The operator's panel at the front of a driverless vehicle, 120 a year. Dimensions are from its centre, x to the right and y up.

It lies on a flat plastic wall, 3.2 mm thick, in a recess that is open from x = −278 to 278 and from y = −42 to 54. The wall has ten M3 inserts, at x = 0, ±114 and ±228, y = ±33. Behind the panel, a window of 442 × 38 mm gives room for switches, and at x = 130 it is 56 mm high over a width of 24.

From the left it holds an emergency stop with a 60 mm collar, three push buttons, a selector and a key switch. All are 22 mm units with 26 mm nuts, and the last five have legend plates 30 mm wide. Then come two 12 mm buttons, one above the other, and a spare 12 mm place. People hit the stop with the palm, and touch the edges.

A palm's blow shouldn't land on 3.2 mm of plastic with a long window in it, so the panel is 2 mm steel, DC01, held along both long edges by the ten screws. It is flat and laser-cut, 472 × 80 mm with 5 mm corners, then painted. That covers the window and the inserts and stays inside the recess.

The six large holes are 22.3 mm, for standard 22 mm units, and 56.5 mm apart. The stop's collar and the first legend plate need 45 mm between centres, so 11.5 mm stays free for fingers. The row starts at x = −203, where the stop's nut still clears the end of the window.

The two small buttons sit at x = 130, 32 mm apart, where the window is higher. The spare hole is at x = 192. Both faces have their outer edges broken by 0.5 mm, because hands meet them and paint holds badly on a sharp edge.

The part in CadQuery (millimetres):

```python
"""Control panel."""

import cadquery as cq

PANEL = (472, 80, 2)
PANEL_SCREWS = [(k * 114, s * 33) for k in range(-2, 3) for s in (1, -1)]
CONTROL_PITCH, CONTROL_HOLE, SMALL_HOLE = 56.5, 22.3, 12.3  # IEC 60947-5-1 holes
CONTROLS = [(-203 + k * CONTROL_PITCH, -2) for k in range(6)]
SMALL_BUTTONS, BLANK_PLUG = [(130, 16), (130, -16)], (192, 0)
CLEAR = {3: 3.4, 4: 4.5, 5: 5.5, 6: 6.6, 8: 9, 10: 11}
EDGE_BREAK = 0.5  # on the cut edges of plates that hands meet and that are too large to tumble

result = (
    cq.Workplane("XY")
    .box(*PANEL, centered=(True, True, False))
    .edges("|Z")
    .fillet(5)
    .faces("|Z")
    .edges()
    .chamfer(EDGE_BREAK)
    .faces(">Z")
    .workplane(origin=(0, 0, PANEL[2]))
    .pushPoints(CONTROLS)
    .hole(CONTROL_HOLE)
    .pushPoints(SMALL_BUTTONS + [BLANK_PLUG])
    .hole(SMALL_HOLE)
    .pushPoints(PANEL_SCREWS)
    .hole(CLEAR[3])
)
```
